- Rubber sealing face of a light non-return valve in an engine's oil feed. It must seal with only 5 N of spring behind it.
- Seat: flat machined aluminium, from 16.2 to 23 mm across.
- Carrier: a nylon poppet with a groove 14.5 mm across at its floor and 1 mm wide. The collar in front of the groove is 15.6 mm across, the head behind it 18.5.
- The groove's front edge stands 0.3 mm off the seat when the valve is shut.
- The poppet can sit up to 0.2 mm off centre.
- Engine oil, up to 150 °C; opens and shuts at every engine start.
- Quantity: 100,000 a year, fitted without glue.

With 5 N to spend, contact area is what matters. A flat ring covering the seat from 16.2 to 18.5 mm would press with only 0.08 MPa. I give the ring a lip 0.3 mm high with a 0.3 mm wide crest at about 17.6 mm diameter: 5 / (3.14 x 17.6 x 0.3) = 0.3 MPa.

The crest starts 0.55 mm outside the seat's inner edge, so 0.2 mm of wander doesn't carry it over the bore.

The body is 1 mm thick to fill the groove. Its 14.2 mm bore is stretched 2% on the 14.5 mm floor, enough to hold it, and about 10% while it passes the collar, which rubber takes easily.

It is compression moulded in FKM for the hot oil, and the mould parts at the back, so no flash reaches the lip.

The model, in OpenSCAD:

```openscad
// Check poppet facing.

$fn = 96;

check_poppet_d = 18.5;
facing_bore = 14.2;  // the check poppet's rubber face
facing_t = 1;
facing_lip = 0.3;

// A body of revolution about z from [radius, z] points.
module turned(points) {
    rotate_extrude() polygon(points);
}

// Its narrow lip shuts on the seat's flat face under the light spring
r = check_poppet_d / 2;
bore = facing_bore / 2;
back = facing_lip + facing_t;

turned([
    [bore, facing_lip],
    [r - 0.9, facing_lip],
    [r - 0.6, 0],
    [r - 0.3, 0],
    [r, facing_lip],
    [r, back],
    [bore, back]
]);
```
